- Turns the sideways stroke of a lever low in the works into the lift of a thin rod that moves a small bird's beak and wings.
- Datum: the crank's pin, 1.2 mm thick and horizontal, with x to the right and z up.
- Input: the edge of a 1 mm thick lever, from z -16.2 to -15.2. It pushes 1.06 mm toward +x from the left.
- Output: a 0.6 mm rod whose foot stands at x 9.0, z 1.9 when lifted. It needs 0.5 mm of lift, and at the bottom it must hang free on its own head.
- The crank works in a slot 1.1 mm wide. Below, it passes a plate from z -4.3 to -2.7, through an opening from x -2.0 to 1.8.
- The rod's foot swings away to the left and upward when the bird folds.
- Force under 0.2 N, one to four strokes a second.
- 200 a year.

The two contacts set the arms: 15.7 mm down to the lever and 9.0 mm across to the rod. The stroke becomes 1.06 x 9.0 / 15.7 = 0.61 mm. That is 0.1 mm more than the rod needs, so the rod comes to rest on its own head before the crank is fully down.

The long arm tapers from 2.2 to 1.2 mm. It is about 2 mm wide in the plate's opening, which leaves room to swing. It ends in a round knob of 1.6 mm. The knob rolls on the lever's edge and spans its thickness.

The short arm ends in a flat pad 1.1 mm long under the rod. Toward the pin the arm drops below the pad, so the rod's foot can swing away without catching.

Brass sheet of 1 mm leaves 0.1 mm in the slot, and the force is too small to ask for steel. The outline is cut by laser, and the hole reamed to 1.24 mm.

The model, in build123d:

```python
"""Bell crank, about its pin. It is drawn lying flat: y here is the brief's z, and z runs through the sheet."""

import math
from build123d import *

def polar(radius, angle, centre=(0, 0)):
    return centre[0] + radius * math.cos(math.radians(angle)), centre[1] + radius * math.sin(math.radians(angle))


def bearing(start, end):
    return math.degrees(math.atan2(end[1] - start[1], end[0] - start[0]))


def seen_from(origin, point):
    return point[0] - origin[0], point[1] - origin[1]


RUN = 0.04
WALL_Z = 15
BASE_PLATE_T = 1.6
FLOOR = WALL_Z + BASE_PLATE_T
AIR_Z = FLOOR + 1.7
LEVER_T = 1
BELL_X, BELL_Z, BELL_PIN, BELL_KNOB, BELL_PAD = -22.4, 34.5, 1.2, 0.8, 36.4
STEM_X = -13.4
CUT = Mode.SUBTRACT


def dots(d, *places, mode=CUT):
    with Locations(*places or [(0, 0)]):
        Circle(d / 2, mode=mode)


def web(*nodes, origin=(0, 0), mode=Mode.ADD):
    """An arm through round nodes (point, radius), its edges tangent to each."""
    nodes = [(seen_from(origin, p), r) for p, r in nodes]
    for (a, ra), (b, rb) in zip(nodes, nodes[1:]):
        line, side = bearing(a, b), math.degrees(math.acos((ra - rb) / math.dist(a, b)))
        corners = [polar(ra, line - side, a), polar(rb, line - side, b), polar(rb, line + side, b), polar(ra, line + side, a)]
        add(Face(Wire([Edge.make_line(*corners[:2]), Edge.make_three_point_arc(corners[1], polar(rb, line, b), corners[2]),
                       Edge.make_line(*corners[2:]), Edge.make_three_point_arc(corners[3], polar(-ra, line, a), corners[0])])), mode=mode)


reach, pad = STEM_X - BELL_X, BELL_PAD - BELL_Z
with BuildPart() as crank:
    with BuildSketch():
        web(((0, 0), 1.1), ((0, AIR_Z + LEVER_T / 2 - BELL_Z + 2), 0.6))
        web(((0, AIR_Z + LEVER_T / 2 - BELL_Z + 2), 0.6), ((0, AIR_Z + LEVER_T / 2 - BELL_Z), BELL_KNOB))
        web(((0, 0), 1.5), ((reach - 2.5, pad - 1.6), 0.7), ((reach - 0.6, pad - 0.6), 0.6), ((reach + 0.5, pad - 0.6), 0.6))
        dots(BELL_PIN + RUN)
    extrude(amount=LEVER_T)

result = crank.part
```
